This is the radio aerial on a toy carrier's bonnet: one per toy, 50,000 a year.

It does nothing but stand up and look right. It is also the only thin piece that points at a child's face, and it will be bent flat and pulled. It must spring back, stay in, and have no sharp end.

Datum is the flat top of its polystyrene pedestal, 6.4 mm across. A 3.1 mm hole runs straight down through pedestal and boss, and comes out 6 mm lower in a flat face 5.6 mm across. That face can be reached while the bonnet is off the toy. Above the datum there are 67 mm before we exceed the toy's height limit.

A stiff rod would either snap or hurt someone, so I choose LDPE, which bends flat and comes back. The rod stands 52 mm high and tapers from 2.8 to 1.8 mm, so it bends along its length and not just at the foot. A 4 mm ball covers the tip.

LDPE does not take cement, so the hold must be mechanical. A 3 mm peg goes through the hole, and its end is melted into a head 5 mm across and 1.5 mm thick. The head overlaps the 3.1 mm hole by almost 1 mm all round and fits on the 5.6 mm face.

On top, a foot 4.6 mm across rests on the pedestal, so foot and head grip the 6 mm between them. The rod is moulded lying down, parted along its length, with a longer peg to supply the plastic for the head.

CAD program (CadQuery, mm):

```python
"""Aerial. Its peg is heat-staked under the bonnet"""

import math
import cadquery as cq

PEG_D = 3.0  # goes through the 3.1 hole
AERIAL_LENGTH = 52.0
AERIAL_GRIP, STAKE_HEAD = 6.0, (5.0, 1.5)


def lean(height, angle):
    return abs(height) * math.tan(math.radians(angle))


def turned(points):
    """An outline in radius, z, turned about Z."""
    return cq.Workplane("XZ").polyline(points).close().revolve(360, (0, 0), (0, 1))


d, height = STAKE_HEAD
aerial = turned([
    (0, -AERIAL_GRIP - height),
    (d / 2 - lean(height, 15), -AERIAL_GRIP - height),
    (d / 2, -AERIAL_GRIP),
    (PEG_D / 2, -AERIAL_GRIP),
    (PEG_D / 2, 0),
    (2.3, 0),
    (2.3, 1),
    (1.4, 3.5),
    (0.9, AERIAL_LENGTH - 2),
    (0, AERIAL_LENGTH - 2),
])
aerial = aerial.union(cq.Workplane("XY").sphere(2).translate((0, 0, AERIAL_LENGTH - 2)))

result = aerial
```
